This is the lid of a robotic mower's sealed housing, and the user's controls sit on it. Datum: x back from the wheel axle, y from the midline, heights above ground, mm.

- Tub (PP-GF30): joint at 150, with a foam seal. Screw bosses at (−311, 24), (−233, 106), (−170, 143), (−64, 143), (64, 143), (153, 95), mirrored; 5 mm pegs at (−82, ±143).
- Four rubber posts, 26 across, rise at (−304, ±88) and (151, ±124); their foot rims, 38 across, reach 150.5 and must be held down.
- Hood magnets pass at 184 over sensor boards at 166, at (−266, 0) and (62, ±116). The front magnet's 16 mm tube must stop after 10 to 11 of travel forward or sideways.
- Upright shafts: height dial 14 at x = 10, stop key 10 at x = −66.
- Flap: 4 mm hinge pins at x = −52, height 249.
- Display board 78 × 98, centred at x = 96, top at 213.
- Height sleeve: turns under the lid about x = −125, 88 across, top at 197; the lid must keep it down.
- The lid also takes a stop switch M16 at x = −47, a ball plunger 6 × 7 at x = −11, a window 44 × 64 at x = 84, five keys 16 apart at x = 119, M3 rain electrodes at (40.5, −77) and (49.5, −77), a cable gland M12 at (−228, 30) and a vent for an 8 mm hole at (−228, −30).
- The mower is carried by the sill at the hood's tail, whose underside falls toward the tail at 49° from 167 at its front edge, x = 184 on the midline; fingers must fit between it and the lid.
- Sun, IP44, 40 °C swings.
- 30,000 a year.

So many bosses, guides and hinge lugs in one watertight piece call for injection moulding, and the sun calls for ASA. Walls are 3.

ASA grows more than the glass-filled tub: about 0.7 mm over the 334 from the fixed peg to the farthest screw at 40 °C. One peg hole is round, the other a slot across the mower, and the screw holes are 6 for 4.2 screws, so the lid floats by 0.9.

The deck lies at 178, between magnets and sensors, and stays closed there. A ring of 37.5 bore round the front magnet's path ends the hood's travel forward and sideways. The flange has 26 mm holes for the posts and traps their foot rims by 0.5.

The console falls by about 6° behind the stop key, so rain runs off. A 1 mm collar lifts the mouth of the dial shaft's O-ring groove out of standing water. Two side pins in the mould form the hinge holes; everything else draws up or down.

The model, in FreeCAD:

```python
"""Cover. The pale lid of the housing; the flap shuts on its console."""

import math
import FreeCAD as App
import Part
from FreeCAD import Vector

WALL = 3
DRAFT = 0.7  # degrees, on bosses, ribs and guides
PILOT = 3.3
BOSS = 9
SMALL_PILOT = 2.3
SMALL_BOSS = 6.5
GRIP = 0.1  # how much smaller a hole is than what is pressed into it
BOARD_T = 1.6
POSTS = ((-304, 88), (151, 124))
MAGNET_X = -266
LIFT_AT = (62, 116)
MAGNET_Z = 184
MAGNET_TUBE = 16
BUMP, LIFT, FENCE_SHIFT = 10, 8, 0.75
JOINT_Z = 150
DECK_Z = 178
TUB_PLAN = ((-300, 66, 18), (-242, 69, 22), (-205, 132, 30), (104, 132, 26), (152, 80, 26), (160, 0, 400))
COVER_DRAFT = 4
RIM_W = 7.5
HOUSING_SCREWS = ((-311, 24), (-233, 106), (-170, 143), (-64, 143), (64, 143), (153, 95))
COVER_HOLE, COVER_PEG_AT, COVER_PEG_D = 6, (-82, 143), 5  # the cover grows and shrinks about two pegs, and floats on its screws
POST_EAR_R, POST_FOOT_D = 21.5, 26
APRON_Y, APRON_Z = 84, 139  # the cover's tail slopes down under the sill and leaves 21 for the fingers
CONSOLE_PLAN = ((-184, 34, 28), (-146, 64, 60), (50, 96, 200), (120, 94, 24), (147, 66, 20), (153, 0, 350))
CONSOLE_Z, CONSOLE_BREAK, CONSOLE_SLOPE = 232, -38, 0.105  # level ahead of the break, falling behind it
PANEL_PLAN, PANEL_Z = ((51, 55, 8), (142, 56, 8)), 224
LCD_X, LCD_SIZE, WINDOW_SIZE, WINDOW_T = 84, (38, 58, 6), (44, 64), 1
KEYS_X = 119
KEYS = 5
KEY_PITCH = 16
KEY_D = 10
DISPLAY_AT = (96, 0, 211.4)
DISPLAY_HOLES = ((-35, 45), (35, 45), (35, 0))
SENSOR_AT = (MAGNET_X, 0, 166)
SENSOR_HOLES = ((0, 27),)
LIFT_HOLES = ((-25, 0), (25, 0))
CLIPS, CLIP_Z = ((-208, 76, 75), (-125, 112, 0), (-10, 112, 0)), 164  # x, y and heading of the leads under the deck
CLIP_REACH = 11.5
GLAND_AT = (-228, 30)
GLAND_D = 12
VENT_AT = (-228, -30)
VENT_D = 8
RAIN_DISH_AT = (45, -77)
RAIN_DISH = (22, 12, 5)
RAIN_Z = 221
RAIN_PITCH = 9
RAIN_AT = [(RAIN_DISH_AT[0] + side * RAIN_PITCH / 2, RAIN_DISH_AT[1]) for side in (-1, 1)]
STEM_X, STEM_D, STEM_Z, GUIDE_TOP, STOP_TRAVEL = -66, 10, 228, 260, 2.5
BUTTON_X = -47
BARREL_D = 16
HINGE = (-52, 249)
HINGE_PIN = (4, 16)
HINGE_Y = 17.6
LUG_R = 5
LUG_T = 4.2
LUG_Y = (20.2, 31.5)
HEEL = (14, 5)
CATCH_AT = (97, 44)
KEEPER = (4.3, 12, 1)
CUTTER_X = -125
CUT_STEPS = 15
SLEEVE_R = (40.9, 44.6)
SLEEVE_TOP = 197
HORN_TURN = -35
HORN_TOP = 214
MODULE = 2.5
PINION_TEETH = 25
SLEEVE_TEETH = 83
DIAL_X = CUTTER_X + MODULE * (PINION_TEETH + SLEEVE_TEETH) / 2
DIAL_STEP = 24
DIAL_R = 29
PLINTH_R = 37
DIAL_FLOOR = CONSOLE_Z
DIAL_Z = CONSOLE_Z + 1.3
DIAL_TURN = DIAL_STEP * (CUT_STEPS - 1)
JOURNAL_D = 14
JOURNAL_Z = 222
DETENT_R = 21
DETENT_Z = DIAL_FLOOR + 1
DETENT_D = 6
DETENT_L = 7


def tan(degrees):
    return math.tan(math.radians(degrees))


def polar(radius, degrees):
    return radius * math.cos(math.radians(degrees)), radius * math.sin(math.radians(degrees))


def both_sides(points, shift=0):
    return list(dict.fromkeys((x + shift, side * y) for x, y in points for side in (-1, 1)))


def oblong(length, width, radius, x=0):
    return (x - length / 2, width / 2, radius), (x + length / 2, width / 2, radius)


def polygon(points):
    return Part.makePolygon([*points, points[0]])


def outline(plan, z=0, grow=0):
    """A plan's outline at height z, both halves, moved outward by grow."""
    ring = [*plan, *((x, -y, r) for x, y, r in reversed(plan) if y)]
    arcs = []
    for before, (x, y, radius), after in zip(ring[-1:] + ring[:-1], ring, ring[1:] + ring[:1]):
        m = Vector(before[1] - y, x - before[0], 0).normalize()
        n = Vector(y - after[1], after[0] - x, 0).normalize()
        side = 1 if m.cross(n).z < 0 else -1
        radius = side * max(radius + side * grow, 0.4)
        centre = Vector(x, y, z) + (m + n) * ((grow - radius) / (1 + m.dot(n)))
        arcs.append([centre + way * radius for way in (m, (m + n).normalize(), n)])
    edges = []
    for arc, following in zip(arcs, arcs[1:] + arcs[:1]):
        edges += [Part.Arc(*arc).toShape(), Part.makeLine(arc[2], following[0])]
    return Part.Wire(edges)


def block(plan, z0, z1, grow=0, draft=DRAFT):
    """A plan raised or sunk from z0 to z1, narrowing by its draft."""
    if not draft:
        return Part.Face(outline(plan, z0, grow)).extrude(Vector(0, 0, z1 - z0))
    return Part.makeLoft([outline(plan, z0, grow), outline(plan, z1, grow - abs(z1 - z0) * tan(draft))], True, True)


def peg(d, z0, z1, draft=0, seam=37):
    """A round of diameter d at z0 that narrows by its draft toward z1. Its seam lies at the given heading."""
    height, base, way = abs(z1 - z0), Vector(0, 0, z0), Vector(0, 0, z1 - z0)
    if draft:
        body = Part.makeCone(d / 2, d / 2 - height * tan(draft), height, base, way)
    else:
        body = Part.makeCylinder(d / 2, height, base, way)
    return body.rotated(Vector(0, 0, 0), Vector(0, 0, 1), seam if z1 > z0 else seam + 180)


def web(a, b, z0, z1, thickness=2.4, draft=DRAFT):
    """A rib from a to b that stands on z0."""
    a, b = Vector(*a), Vector(*b)
    along = (b - a).normalize()
    across = Vector(-along.y, along.x, 0)
    ends = [polygon([p + across * (side * (thickness / 2 - lean)) + along * (way * lean) + Vector(0, 0, z) for p, way, side in ((a, 1, 1), (b, -1, 1), (b, -1, -1), (a, 1, -1))])
            for z, lean in ((z0, 0), (z1, abs(z1 - z0) * tan(draft)))]
    return Part.makeLoft(ends, True, True)


def across(*runs, y0=-260, y1=260):
    """A side profile carried across the mower. Each run of x, z points is one curve; straight lines join the runs."""
    runs = [[Vector(x, y0, z) for x, z in run] for run in runs]
    edges = []
    for run, following in zip(runs, runs[1:] + runs[:1]):
        if len(run) > 1:
            curve = Part.BSplineCurve()
            curve.interpolate(run)
            edges.append(curve.toShape())
        if (run[-1] - following[0]).Length > 0.01:
            edges.append(Part.makeLine(run[-1], following[0]))
    return Part.Face(Part.Wire(edges)).extrude(Vector(0, y1 - y0, 0))


def wedge(*points, y0=-260, y1=260):
    return across(*([p] for p in points), y0=y0, y1=y1)


def tube(bore, d, z0, z1, draft=DRAFT, seam=37):
    """A ring that stands on z0 and thins toward z1."""
    return peg(d, z0, z1, draft, seam).cut(peg(bore, z0, z1, -draft, seam))


def sector(r0, r1, degrees, z0, z1):
    corners = [Vector(*polar(r, a / 2), z0) for r, a in ((r0, -degrees), (r1, -degrees), (r1, degrees), (r0, degrees))]
    return Part.Face(polygon(corners)).extrude(Vector(0, 0, z1 - z0))


def at(places, shape):
    return [shape.translated(Vector(*place)) for place in places]


def softened(body, radius):
    """A body with the edges of its top rounded."""
    top = max(body.Faces, key=lambda face: face.CenterOfMass.z)
    return body.makeFillet(radius, top.Edges)


def at_wall(point):
    """The point just inside the tub's wall that lies nearest to a boss outside it."""
    nearest = outline(TUB_PLAN, grow=-1.5).distToShape(Part.Vertex(*point, 0))[1][0][0]
    return nearest.x, nearest.y


def ear_plate(point, d, z0, z1, neck=0.85):
    """A round tab with its neck to the wall."""
    wall = at_wall(point)
    heading = math.degrees(math.atan2(wall[1] - point[1], wall[0] - point[0]))
    return [*at([point], peg(d, z0, z1, DRAFT, heading)), web(point, wall, z0, z1, neck * d)]


def console_z(x):
    return CONSOLE_Z - max(x - CONSOLE_BREAK, 0) * CONSOLE_SLOPE


def above_console(rise=0):
    return wedge((-260, 300), *((x, console_z(x) + rise) for x in (-260, CONSOLE_BREAK, 260)), (260, 300))


def cover_body(depth=0):
    """Deck, console and the plinths of keypad and dial, depth under their surface."""
    lean = tan(COVER_DRAFT)
    deck = softened(block(TUB_PLAN, JOINT_Z - depth, DECK_Z - depth, depth * (lean - 1), COVER_DRAFT), 6 - depth)
    console = block(CONSOLE_PLAN, DECK_Z - 10, CONSOLE_Z + 5, 10 * lean - depth, COVER_DRAFT).cut(above_console(-depth))
    console = console.makeFillet(5 - depth, [
        edge for edge in console.Edges
        if min(v.Z for v in edge.Vertexes) > 200 and abs(edge.CenterOfMass.y) + abs(edge.CenterOfMass.x - CONSOLE_BREAK) > 1])
    plinth = block(PANEL_PLAN, PANEL_Z - 20, PANEL_Z - depth, 0.5 - depth, 1.5)
    dial_plinth = peg(2 * (PLINTH_R - depth) + 1, PANEL_Z - 10, DIAL_FLOOR - depth, 1.5).translated(Vector(DIAL_X, 0, 0))
    return deck.fuse(console).fuse(plinth).fuse(dial_plinth).removeSplitter()


def apron_ends():
    return block(oblong(160, 2 * APRON_Y, 6, 200), JOINT_Z + WALL, APRON_Z, draft=20)


def apron_slope(top, grow):
    """Falls at 45 degrees from a line round the tub's rim."""
    return block(TUB_PLAN, APRON_Z, top, RIM_W + grow + top - APRON_Z, 45)


def apron():
    top = JOINT_Z + WALL
    body = apron_slope(top, 2).common(apron_ends()).common(block(TUB_PLAN, APRON_Z, top, RIM_W + 14.5, 3))
    return body.cut(apron_slope(JOINT_Z, 0.8))


def key_places():
    return [(KEYS_X, KEY_PITCH * (k - KEYS // 2)) for k in range(KEYS)]


def lift_places(holes=((0, 0),)):
    """Places on the two lift boards, whose sockets face inboard."""
    return [(LIFT_AT[0] + side * x, side * (LIFT_AT[1] + y)) for side in (-1, 1) for x, y in holes]


def clip_places(reach=0):
    """The lead clips hang under the deck, their screws inboard."""
    places = []
    for x, y, heading in CLIPS:
        dx, dy = polar(reach, heading - 90)
        places.append((x + dx, y + dy))
    return places


def rain_dish(z0, grow=0, draft=-3):
    return block(oblong(*RAIN_DISH), z0, console_z(RAIN_DISH_AT[0]) + 4, grow, draft).translated(Vector(*RAIN_DISH_AT))


def cover_fittings():
    """What hangs from the cover's ceiling: bosses, tubes and the ring that keeps the height sleeve down."""
    top, hang = CONSOLE_Z, -DRAFT
    keeper = tube(2 * SLEEVE_R[0] + 1, 2 * SLEEVE_R[1], top, SLEEVE_TOP + 0.5).cut(web(polar(30, HORN_TURN), polar(60, HORN_TURN), SLEEVE_TOP, HORN_TOP, 16))
    return [
        *at([(CUTTER_X, 0)], keeper),
        *at([(DIAL_X, 0)], peg(JOURNAL_D + 7, JOURNAL_Z + 0.3, DIAL_FLOOR, hang)),
        *at([(DIAL_X - DETENT_R, 0)], peg(DETENT_D + 5, DETENT_Z - DETENT_L - 2.5, DIAL_FLOOR, hang)),
        *at([(STEM_X, 0)], peg(STEM_D + 6.5, STEM_Z, top, hang)),
        *at(both_sides(DISPLAY_HOLES, DISPLAY_AT[0]), peg(SMALL_BOSS, DISPLAY_AT[2] + BOARD_T, PANEL_Z, hang)),
        *at(both_sides(SENSOR_HOLES, SENSOR_AT[0]), peg(SMALL_BOSS, SENSOR_AT[2] + BOARD_T, DECK_Z, hang)),
        *at(lift_places(LIFT_HOLES), peg(SMALL_BOSS, SENSOR_AT[2] + BOARD_T, DECK_Z, hang)),
        *at(clip_places(CLIP_REACH), peg(BOSS - 1, CLIP_Z, DECK_Z, hang)),
        rain_dish(RAIN_Z - WALL, 2.4, hang),
    ]


def hinge_fork(side):
    """Two lugs for a flap's arm, and the wall between them on which its heel lands."""
    (x, z), middle = HINGE, side * sum(LUG_Y) / 2
    profile = across([(x - LUG_R - 2, CONSOLE_Z - 1)], [(x + dx, z + dz) for dx, dz in (polar(LUG_R, a) for a in (173, 132, 90, 48, 7))], [(x + LUG_R + 2, CONSOLE_Z - 1)])
    lugs = [profile.common(web((x - 12, side * y), (x + 12, side * y), CONSOLE_Z - 1, z + 10, LUG_T)) for y in LUG_Y]
    return [*lugs, web((x + HEEL[1], middle), (x + HEEL[1] + 4, middle), CONSOLE_Z - 1, z - HEEL[0] + 4, LUG_Y[1] - LUG_Y[0])]


def key_ribs(play=0):
    """Two ribs on the key's stem that keep it from turning; with play, their slots in the guide."""
    return web((0, -7.2 - 4 * play), (0, 7.2 + 4 * play), GUIDE_TOP + STOP_TRAVEL + 3, GUIDE_TOP - 5 - 15 * play, 2.4 + 2 * play)


flange_top, fence_d = JOINT_Z + WALL, MAGNET_TUBE + 2 * (BUMP + FENCE_SHIFT)
cover = cover_body()
cover = cover.fuse(block(TUB_PLAN, JOINT_Z, flange_top, RIM_W))
cover = cover.fuse(apron())
for place in both_sides([*HOUSING_SCREWS, COVER_PEG_AT]):
    cover = cover.fuse(ear_plate(place, BOSS + 3, JOINT_Z, flange_top))
for post in both_sides(POSTS):
    cover = cover.fuse(ear_plate(post, 2 * POST_EAR_R, JOINT_Z, flange_top))
cover = cover.removeSplitter()
cover = cover.cut(cover_body(WALL).cut(cover_fittings()).Solids)

# the fence that ends the hood's travel forward and sideways, slit to drain
fence = tube(fence_d, fence_d + 2 * WALL, DECK_Z - 1, MAGNET_Z + LIFT + 4, seam=0)
fence = fence.cut(web((0, 0), (fence_d, 0), MAGNET_Z + LIFT + 5, DECK_Z - 1, 4))
cover = cover.fuse(at([(MAGNET_X + FENCE_SHIFT, 0)], fence))

# the dial's stop and pointer
stop = sector(-DIAL_R - 1, 1 - PLINTH_R, (360 - DIAL_TURN) / 2, DIAL_FLOOR, DIAL_Z + 3)
stop = stop.cut(web((0, 0), (-DIAL_R - 4, 0), DIAL_FLOOR, DIAL_Z + 3, 2))
cover = cover.fuse(at([(DIAL_X, 0)], stop))
# a collar lifts the O-ring's groove out of the wet; the dial's hub closes it
cover = cover.fuse(at([(DIAL_X, 0)], peg(JOURNAL_D + 7, DIAL_FLOOR, DIAL_Z - 0.3)))
journal = peg(JOURNAL_D + 0.5, JOURNAL_Z, DIAL_Z, DRAFT).fuse(peg(JOURNAL_D + 2.35, DIAL_Z - 2.2, DIAL_Z))
cover = cover.cut(at([(DIAL_X, 0)], journal))
cover = cover.cut(at([(DIAL_X - DETENT_R, 0)], peg(DETENT_D - GRIP, DIAL_FLOOR, DETENT_Z - DETENT_L - 0.5)))

cover = cover.fuse(at([(STEM_X, 0)], peg(STEM_D + 5.3, CONSOLE_Z, GUIDE_TOP, 0.55)))
for opening in (peg(STEM_D + 0.4, STEM_Z, GUIDE_TOP, -0.55), key_ribs(0.2)):
    cover = cover.cut(at([(STEM_X, 0)], opening))

for side in (-1, 1):
    cover = cover.fuse(hinge_fork(side))
    cover = cover.cut(Part.makeCylinder((HINGE_PIN[0] - GRIP) / 2, HINGE_PIN[1] + 1, Vector(HINGE[0], side * HINGE_Y, HINGE[1]), Vector(0, side, 0)))

cover = cover.cut(block(oblong(*WINDOW_SIZE, 3, LCD_X), PANEL_Z - WINDOW_T, PANEL_Z, 0.2, 0))
cover = cover.cut(block(oblong(*LCD_SIZE[:2], 3, LCD_X), PANEL_Z - WALL, PANEL_Z, -2, 0))
cover = cover.cut(rain_dish(RAIN_Z))
cover = cover.cut(at([COVER_PEG_AT], block(oblong(COVER_PEG_D + 0.2, COVER_PEG_D + 2, COVER_PEG_D / 2), JOINT_Z, flange_top, draft=0)))
for places, d, z0, z1 in (
    (key_places(), KEY_D + 0.3, PANEL_Z - WALL, PANEL_Z),
    (both_sides(HOUSING_SCREWS), COVER_HOLE, JOINT_Z, flange_top),
    (both_sides([COVER_PEG_AT])[:1], COVER_PEG_D + 0.2, JOINT_Z, flange_top),
    ([CATCH_AT], KEEPER[1] + 0.2, PANEL_Z - KEEPER[2], PANEL_Z),
    (clip_places(CLIP_REACH), PILOT, CLIP_Z, DECK_Z - WALL + 0.5),
    (both_sides(POSTS), POST_FOOT_D, JOINT_Z, flange_top),
    (both_sides(DISPLAY_HOLES, DISPLAY_AT[0]), SMALL_PILOT, DISPLAY_AT[2], PANEL_Z - 2),
    (both_sides(SENSOR_HOLES, SENSOR_AT[0]) + lift_places(LIFT_HOLES), SMALL_PILOT, SENSOR_AT[2], DECK_Z - 1.8),
    ([(BUTTON_X, 0)], BARREL_D + 0.2, CONSOLE_Z - WALL, CONSOLE_Z),
    (RAIN_AT, 3.2, RAIN_Z - WALL, RAIN_Z),
    ([GLAND_AT], GLAND_D + 0.2, DECK_Z - WALL, DECK_Z),
    ([VENT_AT], VENT_D, DECK_Z - WALL, DECK_Z),
):
    cover = cover.cut(at(places, peg(d, z0, z1)))

result = cover.removeSplitter()
Part.show(result)
```
